At each end of a linear axis, a steel sealing band 0.1 mm thick is held down by two M4 set screws. Their points would dent and twist it, so something must lie between.
- The band lies in a recess 27.6 mm wide; take its top face as the datum.
- Under the band, a slot 14.4 mm wide runs along the middle of the recess, so the band rests on a lip at each side. Each lip has a groove 3.3 mm wide, centred 11.9 mm from the middle, with a magnet strip sunk 0.1 mm in it.
- The screws press 8 mm either side of the middle, with about 250 N each.
- They sit in a ledge that reaches 6.5 mm out from the end cover. Its underside is 1.4 mm above the datum. The screws are 3.4 mm from the cover.
- The part is pushed in under this ledge along the band, after the band is in place.
- It must not scratch or cut the band, and must come out again when the band is replaced.
- Indoor air; no movement in use.
- 12,000 a year.

The space is a flat slit, so this is a flat plate, blanked in one station from hard-rolled 301 strip. Hard stainless resists the screw points and doesn't rust against the band. Tumbling takes off the burr that would scratch it.

At 1 mm thick it leaves 0.4 mm under the ledge, enough to slide it in and out. It is 26 mm wide in the 27.6 mm recess, with 0.8 mm on each side, and reaches well past both screws. The middle of the band lies over the open slot and takes no force. The screws stand 0.8 mm outside the slot's edges, so the plate presses the band on the two lips, mainly between slot and magnet groove. It spreads each screw's force along the lip there, and the two grips, 16 mm apart, keep the band from turning.

Its 6 mm length fits under the 6.5 mm ledge. Centred on the screws, it ends 0.4 mm from the cover and 0.1 mm inside the ledge's edge, so fingers can't grip it there. When the band is replaced, the screws are backed off and the band is drawn out lengthwise from under the ledge, with the plate lying on it. The corners have a 1 mm radius, so they don't dig into the band while the plate is pushed in. It is the same either way up and either way round, so it can't be fitted wrongly.

CAD program (FreeCAD, mm):

```python
"""Clamp plate."""

import FreeCAD as App
import Part
from FreeCAD import Vector

CLAMP_PLATE = (6, 26, 1)  # length, width, thickness
CLAMP_PLATE_R = 1

length, width, thickness = CLAMP_PLATE
plate = Part.makeBox(length, width, thickness, Vector(-length / 2, -width / 2, 0))
corners = [
    e
    for e in plate.Edges
    if e.BoundBox.ZLength > thickness / 2
]
plate = plate.makeFillet(CLAMP_PLATE_R, corners)

result = plate
Part.show(result)
```
